- Keeps two upright frame plates at their spacing midway along a drone, where a tank hangs between them.
- The plates' inner faces are 284 mm apart. One M6 screw comes through each plate on the bar's axis.
- The bar crosses a gap between tank and battery. From the tank's back face as datum, the axis is at 12 mm and the battery's front at 21 mm.
- Worst load: the full tank's weight pushed sideways, about 660 N along the bar.
- Rain and crop chemicals.
- One per aircraft, 400 a year.

The gap sets the diameter. A 12 mm bar leaves at least 6 mm to the tank and 3 mm to the battery. It also leaves 3 mm of metal round an M6 thread.

Buckling is no concern: π² x 69,000 x 1,018 / 284² = 8.6 kN with pinned ends, against 660 N. Steel would only add weight, so I use 6061 and anodise it against the chemicals.

The piece is round bar turned to 284 mm between faces, because that length sets the plates' spacing. Each end is tapped M6, 15 mm deep.

CAD program (FreeCAD, mm):

```python
"""Tie bar. The origin is at mid-length on its axis, 12 mm behind the tank's back face; z runs along the bar."""

import math

import FreeCAD as App
import Part
from FreeCAD import Vector

SIDES = (1, -1)
PITCH = 1
DRILL_POINT = 140


def tan(degrees):
    return math.tan(math.radians(degrees))


def drilled_depth(depth):
    """A blind thread has its tap drill three pitches deeper."""
    return depth + 3 * PITCH


def drill(shape, at, along, d, depth):
    r = d / 2 - PITCH / 2
    bottom = at + along * drilled_depth(depth)
    shape = shape.cut(Part.makeCylinder(d / 2, depth, at, along))
    shape = shape.cut(Part.makeCylinder(r, drilled_depth(depth), at, along))
    return shape.cut(Part.makeCone(r, 0, r / tan(DRILL_POINT / 2), bottom, along))


SIDE_X = 142
TIE_D = 12

bar = Part.makeCylinder(TIE_D / 2, 2 * SIDE_X, Vector(0, 0, -SIDE_X))
for s in SIDES:
    bar = drill(bar, Vector(0, 0, s * SIDE_X), Vector(0, 0, -s), 6, 15)

result = bar
Part.show(result)
```
